A toy car's caster swivels on a vertical pin. The pin is fast in the fork and turns in a plastic base above it. Heights are in mm from the underside of the fork's hub.

- Fork: bore 3.47, height 0 to 7.6; hub 9.6 across underneath.
- Base: begins at 7.65; bore 3.7 from 8.0 to 10.8, then narrowing to 3.2, which it keeps from 25.2 to 28.0, where the base ends.
- A DIN 6799 washer, size 2.3 and 0.6 thick, lies above the base and keeps the caster on when the car is lifted.
- Below the hub, the caster wheel comes within 7.4 of the pin's axis.
- Load: 55 N upward at the wheel, 15 from the axis, in any direction.
- It must swing freely under 2.6 N.
- Greased, indoors; 10,000 a year.

The load's lever bends the pin: 55 x 15 = 825 N mm. The two bearings, 17.2 apart, hold this with 48 N each.

The lower journal is 3.5 across and sees 825 / 4.2 mm³ = 196 MPa. Just above it the pin steps to 3.0, where 730 N mm gives 275 MPa. Plastic would fail at either place. C10C steel, hardened by the forming, yields at roughly 350, so the margin is modest. A thicker pin would carry more but also rub at a larger radius, and the caster has to swing under 2.6 N.

A stepped pin with a head suits cold heading: the thin end is extruded, the head upset, and only the groove is turned.

The stem is 0.03 larger than the fork's bore and is pressed in from below. The head, 8 across and 1.5 thick, stops under the hub, so the fork cannot slip off downwards. The groove begins at 28.2, which leaves 0.2 between washer and base.

CAD program (CadQuery, mm):

```python
"""Kingpin. Its stem is knurled where it is pressed into the fork (the knurl is drawn plain); it turns in the caster base, and a retaining washer keeps it there"""

import cadquery as cq

SHEET = 1.5
SILL = 20
FORK_HUB = 8
BASE_T = 2.5
BARREL_H = 17.5
KINGPIN_D, KINGPIN_STEM, KINGPIN_HEAD, KINGPIN_HEAD_H = 3, 3.5, 8, 1.5
JOURNAL_L = 2.8
CLIP_GROOVE = 2.3
CLIP_T = 0.6
BASE_Z = SILL - SHEET - BASE_T
CLIP_Z = BASE_Z + BASE_T + BARREL_H + 0.2

KINGPIN_STEM_L, KINGPIN_GROOVE = BASE_Z + JOURNAL_L - FORK_HUB, (CLIP_Z - FORK_HUB, CLIP_Z - FORK_HUB + CLIP_T + 0.05)
KINGPIN_L = KINGPIN_GROOVE[1] + 1.5
KINGPIN = [(0, -KINGPIN_HEAD_H), (KINGPIN_HEAD / 2 - 0.3, -KINGPIN_HEAD_H), (KINGPIN_HEAD / 2, 0.3 - KINGPIN_HEAD_H), (KINGPIN_HEAD / 2, 0), (KINGPIN_STEM / 2, 0),
           (KINGPIN_STEM / 2, KINGPIN_STEM_L), (KINGPIN_D / 2, KINGPIN_STEM_L + 0.5), (KINGPIN_D / 2, KINGPIN_L - 0.4), (KINGPIN_D / 2 - 0.3, KINGPIN_L), (0, KINGPIN_L)]

pin = cq.Workplane("XZ").polyline(KINGPIN).close().revolve(360, (0, 0, 0), (0, 1, 0))
groove = (
    cq.Workplane("XZ")
    .moveTo(CLIP_GROOVE / 2, KINGPIN_GROOVE[0])
    .rect(KINGPIN_D - CLIP_GROOVE / 2, KINGPIN_GROOVE[1] - KINGPIN_GROOVE[0], centered=False)
    .revolve(360, (0, 0, 0), (0, 1, 0))
)

result = pin.cut(groove)
```
